Keeps hose water out from behind the control panel of a sprayer. Datum: the panel's centre, seen from the front.

- The panel is 216 × 54 with 3 mm corners. It is held 1.4 mm in front of a flat steel plate.
- M4 screws at (±102, ±21); M3 screws at (±34, ±21).
- A display, 52 × 27, passes through at the centre.
- A charging socket at x −70 and a switch at x −52 share an opening in the plate. Each has two M3 screws, 13 mm above and below its middle.
- A stop switch at x 66 has a ring nut 29 mm across.
- Aerial wires pass in 4 mm grommets at (±84, 11).
- The panel comes off for repairs and goes back on the same seal.
- 500 a year.

Water can enter at the edge, but also at every screw and round the display. A narrow frame of foam would seal only the edge. So the seal covers the whole panel and is open only where something passes. It cannot stop water that runs in along a screw, or under the flanges of socket, switch and stop switch, behind which it is open. So those three flanges are bedded on sealant, and all twelve screws get it under their heads; both are asked of the panel's designer. The eight screws that pass through the seal need fresh sealant after each repair.

It is soft closed-cell EPDM foam, 2 mm thick. In a gap of 1.4 mm it is squeezed by 30%, enough to close on powder-coated steel without bowing the panel, and it springs back after a repair. Foam alone would not hold that gap: tightened screws would crush it and bow the panel. So steel rings 1.4 mm thick, round the eight screws that pass through the seal, set the gap. They are asked of the panel's designer: four with a bore of 4.5 mm and 8.5 mm outside for the M4 screws, and four with 3.4 and 6.5 mm for the M3 screws. The seal's holes for them are 8 mm at (±102, ±21) and 6 mm at (±34, ±21), a little tight, so that the foam holds the rings while the panel is off. That leaves 2 mm of foam between the larger holes and the edge.

A display window of exactly 52 × 27, and aerial holes of 4 mm, would leave the foam no grip, and a cut that strays by a few tenths would let water past. So the window is 51 × 26 and the aerial holes are 3 mm, and the foam closes on both. Socket and switch share one window of 32 × 33, as they share one opening in the plate behind. The stop switch gets a 31 mm hole, 1 mm clear of its nut. A steel-rule die cuts it in one stroke.

The model, in FreeCAD:

```python
"""Panel seal."""

import FreeCAD as App
import Part
from FreeCAD import Vector

SIDES = (1, -1)
PANEL_W = 216
PANEL_H = 54
PANEL_SCREW = (102, 21)
PANEL_SEAL_T = 2
SOCKET_X = -70
SWITCH_X = -52
STOP_X = 66
FLANGE_PITCH = 26
SOCKET_D = 12
STOP_D = 22
DISPLAY = (52, 27)
DISPLAY_SCREW = (34, 21)
AERIAL_AT = (84, 11)
AERIAL_HOLE = 4
RING_HOLE = {3: 6, 4: 8}  # by thread size: for the steel rings that set the gap
SEAL_GRIP = 1  # the foam is cut so much smaller than the display and the grommets


def grid(dx, dy):
    return [(sx * dx, sy * dy) for sy in SIDES for sx in SIDES]


def plate(w, h, x=0, r=0):
    box = Part.makeBox(w, h, PANEL_SEAL_T, Vector(x - w / 2, -h / 2, 0))
    if r:
        corners = [e for e in box.Edges if e.BoundBox.ZLength > PANEL_SEAL_T / 2]
        box = box.makeFillet(r, corners)
    return box


def disc(d, x, y):
    return Part.makeCylinder(d / 2, PANEL_SEAL_T, Vector(x, y, 0))


def panel_windows(play):
    """What the panel's parts need behind it, seen from the front."""
    return [
        plate(DISPLAY[0] + play, DISPLAY[1] + play),
        plate(SWITCH_X - SOCKET_X + SOCKET_D + 2, FLANGE_PITCH + 7, (SOCKET_X + SWITCH_X) / 2, 3),
        disc(STOP_D + 9, STOP_X, 0),
    ]


AERIALS = [(s * AERIAL_AT[0], AERIAL_AT[1]) for s in SIDES]


def panel_seal():
    """It also closes round the display's bezel, the aerials' grommets and the rings on the screws."""
    cutters = panel_windows(-SEAL_GRIP)
    for d, places in ((RING_HOLE[4], grid(*PANEL_SCREW)), (RING_HOLE[3], grid(*DISPLAY_SCREW)), (AERIAL_HOLE - SEAL_GRIP, AERIALS)):
        cutters += [disc(d, x, y) for x, y in places]
    return plate(PANEL_W, PANEL_H, r=3).cut(cutters)


result = panel_seal()
Part.show(result)
```
